Where a corner leg of a shredder's platform meets a horizontal beam, the joint needs stiffening from outside. Leg and beam are both 100 mm wide as seen from there, with flush outer faces, and the leg runs on past the beam; measured from the outer corner, the stair's fixing begins 280 along one of the beams. A sideways push of 4.9 kN on a frame 1.03 m high between its beams, if the four corners had to hold it alone, would bend each with 4.9 x 1.03 / 4 = 1.3 kNm. The joints come in left and right hands, at the top and bottom of four legs and on two faces of each, which makes 16 a machine and 640 a year; the surroundings are dusty and wet.

Because leg and beam are flush, a flat plate can lie across both. It is 6 mm S235, cut by laser, welded on and painted with the platform. A flat plate can also be turned over, so one outline serves left and right, top and bottom.

From the outer corner it reaches 215 along the beam and 210 along the leg. The first 100 each way covers the joint itself, which leaves 115 on the beam and 110 on the leg for welds. The beam end is the full 100 high. From there a sloping edge runs to the leg, where the plate is 110 wide.

The plate bridges the joint at the leg's inner edge, where it is 210 high. If it took the whole moment there, the stress would be 1,300,000 x 6 / (6 x 210²) = 29 MPa. The 215 also stays 65 short of the stair's fixing.

The part in FreeCAD (millimetres):

```python
"""Gusset."""

import FreeCAD as App
import Part
from FreeCAD import Vector

TUBE = 100
GUSSET_T, GUSSET_REACH, GUSSET_HEEL, GUSSET_H = 6, 215, 110, 210


def outline(points):
    wire = Part.makePolygon([Vector(x, y, 0) for x, y in points + points[:1]])
    return Part.Face(wire)


def profiled(points, t):
    return outline(points).extrude(Vector(0, 0, t))


result = profiled([(0, 0), (GUSSET_REACH, 0), (GUSSET_REACH, TUBE), (GUSSET_HEEL, GUSSET_H), (0, GUSSET_H)], GUSSET_T)
Part.show(result)
```
